- Job: ties a drive tray's two side rails together at the front, 102 mm apart.
- Axes (mm): x right from the centreline, y back from the tray's front, z from mid-height.
- Rails' inner faces: x ±51. M2 countersunk screws at y 11.2, z ±9 on the left and ±6.5 on the right, tips at x ±49.
- Left rail's tenon: 20 high, y 4.2 to 8.4, ending at x −34.6. Its front slopes back over the last 3.5 mm to y 5.3.
- A pull on the open handle turns the left rail with 3.1 N·m, tenon forward.
- Drive's front face: y 16.2. It needs cooling air from the front.
- Moving handle parts: up to y 9.8 from x 20 to 37, and up to y 3 from there to x 51; a nose 6 high at x 49 to 53, and from x 45.7 when slid left to open, up to y 8.5; lips beyond z ±10.3 from x −48.5 to −25.5.
- Dry indoor air. 200,000 a year.

The tenon's moment settles the material. Taken between hook and rail, 15 mm apart, 3.1 N·m puts about 103 N on each of two hooks. In 1.2 mm DC01 steel a hook 3.2 mm deep sees about 100 MPa. A progressive die blanks, bends and taps the part; tumbling and zinc plating follow.

It is a channel 19.4 mm high, open to the front, so its flanges pass inside the handle's lips. Each flange is slotted for the tenon and hooks round its tapered end, 0.1 mm clear in front. Towards the right the flanges narrow to y 10.5, 0.7 mm clear of the handle's moving parts, and the right ear is notched for the nose.

Ears turn forward against both rails. Sheet of 1.2 mm is thin for an M2 thread, so drawn collars add 0.8 mm and make it one diameter long. The web clears the drive by 0.4 mm, and 24 holes of 4.5 mm let air through.

The part in FreeCAD (millimetres):

```python
"""Cross member."""

import FreeCAD as App
import Part
from FreeCAD import Vector

GAP = 0.1
DRIVE_W = 101.6
DRIVE_PLAY = 0.2
INNER = DRIVE_W / 2 + DRIVE_PLAY
RAIL_T = 3.2
RAIL_X = INNER + RAIL_T / 2
PIVOT_X = -RAIL_X
TENON_L = 18
WEDGE_TIP = 5.3
WEDGE_SLOPE = 0.15
CATCH_H = 6.4
FUNNEL = 1.3  # the right rail's window for the nose flares this much above and below; the notch is as high as its mouth
MOUTH_H = CATCH_H + 2 * FUNNEL
SCREW_D = 2
SCREW_Y, HINGE_SCREW_Z = 11.2, 9
LATCH_SCREW_Z = 6.5
CROSS_T, CROSS_R, CROSS_H, HINGE_EAR_H = 1.2, 0.6, 19.4, 23
CROSS_BACK = 15.8
EAR_FRONTS, EAR_CHAMFER, COLLAR_H = (8.7, 6.4), 0.8, 0.8  # hinge side, latch side; the collars make each thread one diameter long
CHANNEL_X, RELIEF_H = (-47.8, 34), 14.6  # where the flanges run, and the web's height between their reliefs
HOOK_FRONT, HOOK_L, HOOK_ROOT, HOOK_R = 2.1, 3, 4.5, 0.4  # each flange hooks round the hinge rail's tenon
WAIST_X, WAIST_Y = 15, 10.5  # the flanges narrow to clear the latch
TENON_END = PIVOT_X + TENON_L
CHANNEL = [(CHANNEL_X[0], EAR_FRONTS[0], CROSS_R), (TENON_END + HOOK_R, EAR_FRONTS[0], HOOK_R),
           (TENON_END + HOOK_R, WEDGE_TIP + WEDGE_SLOPE * HOOK_R - GAP, HOOK_R), (TENON_END - HOOK_L, WEDGE_TIP - WEDGE_SLOPE * HOOK_L - GAP, CROSS_R),
           (TENON_END - HOOK_L, HOOK_FRONT, CROSS_R), (TENON_END + HOOK_ROOT, HOOK_FRONT, 5), (WAIST_X, WAIST_Y, 5), (CHANNEL_X[1], WAIST_Y, 1)]  # x, y, corner radius
VENT_D, VENT_PITCH, VENT_X, VENT_COLUMNS = 4.5, 6.4, -42, 12
VENTS = [(VENT_X + n * VENT_PITCH, way * VENT_PITCH / 2) for n in range(VENT_COLUMNS) for way in (-1, 1)]

X, Y, Z = Vector(1, 0, 0), Vector(0, 1, 0), Vector(0, 0, 1)


def slab(x0, x1, y0, y1, height):
    """A block from x0 to x1 and y0 to y1, centred on z = 0."""
    return Part.makeBox(x1 - x0, y1 - y0, height, Vector(x0, y0, -height / 2))


def edges_along(shape, axis):
    """The straight edges parallel to axis."""
    return [e for e in shape.Edges if isinstance(e.Curve, Part.Line) and abs(e.Curve.Direction.dot(axis)) > 0.9999]


def back_edges(shape, axis):
    """Those of them that lie furthest back, at the greatest y."""
    edges = edges_along(shape, axis)
    back = max(e.CenterOfMass.y for e in edges)
    return [e for e in edges if e.CenterOfMass.y > back - 0.001]


start, end = CHANNEL_X
web_front = CROSS_BACK - CROSS_T

# the channel: its side outline, rounded corner by corner, then hollowed
outline = [(start, CROSS_BACK), *[corner[:2] for corner in CHANNEL], (end, CROSS_BACK), (start, CROSS_BACK)]
channel = Part.Face(Part.makePolygon([Vector(x, y, -CROSS_H / 2) for x, y in outline])).extrude(Z * CROSS_H)
for x, y, radius in CHANNEL:
    corner = min(edges_along(channel, Z), key=lambda e: (e.CenterOfMass - Vector(x, y, 0)).Length)
    channel = channel.makeFillet(radius, [corner])
channel = channel.makeFillet(CROSS_R + CROSS_T, back_edges(channel, X))
hollow = slab(start, end, 0, web_front, CROSS_H - 2 * CROSS_T)
channel = channel.cut(hollow.makeFillet(CROSS_R, back_edges(hollow, X)))

# the web and its two ears
cross = slab(-INNER, start - CROSS_T, EAR_FRONTS[0], CROSS_BACK, HINGE_EAR_H).multiFuse([
    slab(start - CROSS_T, end + CROSS_T, EAR_FRONTS[0], CROSS_BACK, RELIEF_H),
    slab(end + CROSS_T, INNER, EAR_FRONTS[1], CROSS_BACK, CROSS_H),
]).removeSplitter()
cross = cross.makeFillet(CROSS_R + CROSS_T, [e for e in back_edges(cross, Z) if abs(e.CenterOfMass.x) > INNER - 0.001])
hollow = slab(-INNER + CROSS_T, INNER - CROSS_T, 0, web_front, HINGE_EAR_H)
cross = cross.cut(hollow.makeFillet(CROSS_R, back_edges(hollow, Z))).removeSplitter()
cross = cross.makeChamfer(EAR_CHAMFER, [e for e in edges_along(cross, X) if e.CenterOfMass.y < SCREW_Y])
cross = cross.fuse(channel).removeSplitter()

# notch that clears the latch's nose
notch = slab(INNER - CROSS_T, INNER, 0, EAR_FRONTS[0], MOUTH_H)
cross = cross.cut(notch.makeFillet(CROSS_R, back_edges(notch, X)))

cross = cross.cut([Part.makeCylinder(VENT_D / 2, CROSS_T, Vector(x, web_front, z), Y) for x, z in VENTS])

for side, z in ((-1, HINGE_SCREW_Z), (1, LATCH_SCREW_Z)):  # collars, tapped M2
    screws = [Vector(side * INNER, SCREW_Y, -z), Vector(side * INNER, SCREW_Y, z)]
    depth = CROSS_T + COLLAR_H
    cross = cross.multiFuse([Part.makeCylinder((SCREW_D + CROSS_T) / 2, depth, p, X * -side) for p in screws])
    cross = cross.cut([Part.makeCylinder(SCREW_D / 2, depth, p, X * -side) for p in screws])

result = cross.removeSplitter()
Part.show(result)
```
